The slow member of a planetary gearbox carries three planets and the customer's pulley; heights are in mm from the carrier's motor-side face, positive towards the output. Each planet (17.4 across, 10 wide, a 12 x 0.5 washer on each side, 0.2 float) turns on a 6 x 16 hardened roller 13.5 from the axis, 120 degrees apart and centred at 8, around a 12 mm sun that reaches 13.5 and enters on a 14.9 mm hub, while a 15 x 11 bearing sits at 18 to 29, held by a 15 x 1 circlip, and a 20 x 7 one at -7.5 to -0.5, with a 20 x 28 x 0.5 ring between it and the carrier to shut the rollers in; the casing leaves the carrier 41 mm. The end is 14 h7 up to 62.5, with a 5 x 25 keyway and an M4 end thread, and sees 40 N m peaks, 300 N sideways at 47 and 200 N endways; 1,500 a year.

Shaft and carrier are one piece of 42CrMo4, turned from heat-treated bar, so no joint lies between the carrier and the key. At the keyway, counted as a solid 11 mm bar, 40 N m gives 40,000 / 261 = 153 MPa in shear.

The carrier is 39 mm across. Three milled windows, 21 x 11.2, take planets and washers from the side and open into a 16 mm bore for the hub and sun. Their 3.2 mm corners still leave 14.6 mm of flat for the washers. Three webs between the windows join the two walls.

Each roller sits 2.4 mm deep in both walls. At peak it carries 988 N, or 494 / (6 x 2.4) = 34 MPa per wall. The holes are reamed 5.98 for a press fit, both walls in one set-up, and step down in the front wall to stop the roller. Ground journals of 15.005 and 20.005 take the bearings.

CAD program (CadQuery, mm):

```python
"""Output shaft. Shaft and two-walled carrier in one. Origin: the carrier's back; keyway and first window on +x."""

import cadquery as cq

ADAPTER_L, RING_L, HOUSING_L = 19.5, 22, 15.5
EDGE = 0.3  # lead-in on fits
PILOT_L = 2.5
END_THREAD = 4
END_SINK = 5
CENTRE_ANGLE = 60
END_DEPTH = 8
END_DRILLED = 11
SHAFT_D, SHAFT_L, SHAFT_CHAMFER, SHAFT_FILLET = 14, 35, 0.5, 0.3
BEARING_BORE, JOURNAL_PROUD, JOURNAL_LEAD_D, JOURNAL_LEAD_L = 15, 4, 14.7, 0.5
KEY_W, KEY_L, KEY_DEPTH, KEY_FROM_END = 5, 25, 3, 3
TAP_DRILL = {4: 3.3, 5: 4.2}
MODULE = 0.6
PLANETS = 3
SUN_TEETH, PLANET_TEETH = 18, 27
ORBIT_R = MODULE * (SUN_TEETH + PLANET_TEETH) / 2
PLANET_W = 10
FRONT_LAND = 20
FRONT_LIP_L = 1
FRONT_W = 11
REAR_BORE = 20
JOURNAL_D = BEARING_BORE + 0.005
TAIL_D = REAR_BORE + 0.005
ABUTMENT_L = 0.4
RELIEF = 0.3
CLIP_GROOVE_D = 14.3
CLIP_GROOVE_W = 1.1
PIN_L = 16
PIN_HOLE = 5.98
PIN_DRILL, PIN_DRILLED, PIN_VENT = 5.8, PIN_L + 0.5, 4  # the hole steps down in the front wall and stops the pin
WASHER_T = 0.5
PLANET_FLOAT = 0.2
CARRIER_D, CARRIER_L, CARRIER_BORE, TAIL_L = 39, 17.6, 16, 7.2
WINDOW_W, WINDOW_H, WINDOW_R, WINDOW_FLOOR = 21, PLANET_W + 2 * WASHER_T + PLANET_FLOAT, 3.2, 4
WINDOW_AT = PIN_L / 2
CARRIER_BORE_L = WINDOW_AT + WINDOW_H / 2 + 0.7
Z_HOUSING = ADAPTER_L + RING_L
Z_FACE = Z_HOUSING + HOUSING_L
Z_FRONT = Z_FACE + PILOT_L - FRONT_LIP_L - FRONT_W
Z_CARRIER = Z_FRONT - ABUTMENT_L - CARRIER_L
SHAFT_GROOVE = Z_FRONT + FRONT_W - Z_CARRIER
SHAFT_STEP = Z_FACE + JOURNAL_PROUD - Z_CARRIER
SHAFT_END = Z_FACE + SHAFT_L - Z_CARRIER


def half_section(corners):
    """The sketch of a turned piece, from its (diameter, height) corners."""
    return cq.Workplane("XZ").polyline([(d / 2, z) for d, z in corners]).close()


def journal_groove(z, floor=CLIP_GROOVE_D, beyond=JOURNAL_D):
    return [(floor, z), (floor, z + CLIP_GROOVE_W), (beyond, z + CLIP_GROOVE_W)]


abutment = CARRIER_L + ABUTMENT_L
section = half_section([
    (0, CARRIER_BORE_L), (CARRIER_BORE, CARRIER_BORE_L), (CARRIER_BORE, EDGE - TAIL_L), (CARRIER_BORE + 2 * EDGE, -TAIL_L),
    (TAIL_D - 2 * EDGE, -TAIL_L), (TAIL_D, 2 * EDGE - TAIL_L), (TAIL_D, -CLIP_GROOVE_W),
    *journal_groove(-CLIP_GROOVE_W, REAR_BORE - RELIEF, CARRIER_D), (CARRIER_D, CARRIER_L),
    (FRONT_LAND + 2 * ABUTMENT_L, CARRIER_L), (FRONT_LAND, abutment), *journal_groove(abutment, BEARING_BORE - RELIEF),
    (JOURNAL_D, SHAFT_GROOVE), *journal_groove(SHAFT_GROOVE), (JOURNAL_D, SHAFT_STEP - JOURNAL_LEAD_L),
    (JOURNAL_LEAD_D, SHAFT_STEP), (SHAFT_D, SHAFT_STEP), (SHAFT_D, SHAFT_END), (0, SHAFT_END)])
shaft = section.revolve(360, (0, 0, 0), (0, 1, 0))
shaft = (
    shaft.edges("%CIRCLE").filter(lambda e: abs(2 * e.radius() - SHAFT_D) < 0.001).edges("<Z")
    .fillet(SHAFT_FILLET)
)
shaft = shaft.faces(">Z").edges().chamfer(SHAFT_CHAMFER)

window = (
    cq.Workplane("YZ", origin=(WINDOW_FLOOR, 0, WINDOW_AT))
    .rect(WINDOW_W, WINDOW_H)
    .extrude(CARRIER_D / 2)
    .edges("|X")
    .fillet(WINDOW_R)
)
windows = cq.Workplane("XY").newObject(
    [window.val().rotate((0, 0, 0), (0, 0, 1), k * 360 / PLANETS) for k in range(PLANETS)]
)
shaft = shaft.cut(windows)

for diameter, depth in [(PIN_HOLE, PIN_L), (PIN_DRILL, PIN_DRILLED), (PIN_VENT, CARRIER_L)]:
    shaft = shaft.cut(
        cq.Workplane("XY").polarArray(ORBIT_R, 0, 360, PLANETS).circle(diameter / 2).extrude(depth)
    )

keyway = (
    cq.Workplane("YZ", origin=(SHAFT_D / 2 - KEY_DEPTH, 0, SHAFT_END - KEY_FROM_END - KEY_L / 2))
    .slot2D(KEY_L, KEY_W, 90)
    .extrude(SHAFT_D / 2)
)
shaft = shaft.cut(keyway)

shaft = shaft.faces(">Z").workplane(origin=(0, 0, SHAFT_END)).cskHole(END_THREAD, END_SINK, CENTRE_ANGLE, END_DEPTH)
shaft = shaft.faces(">Z").workplane(origin=(0, 0, SHAFT_END)).hole(TAP_DRILL[END_THREAD], END_DRILLED)

result = shaft
```
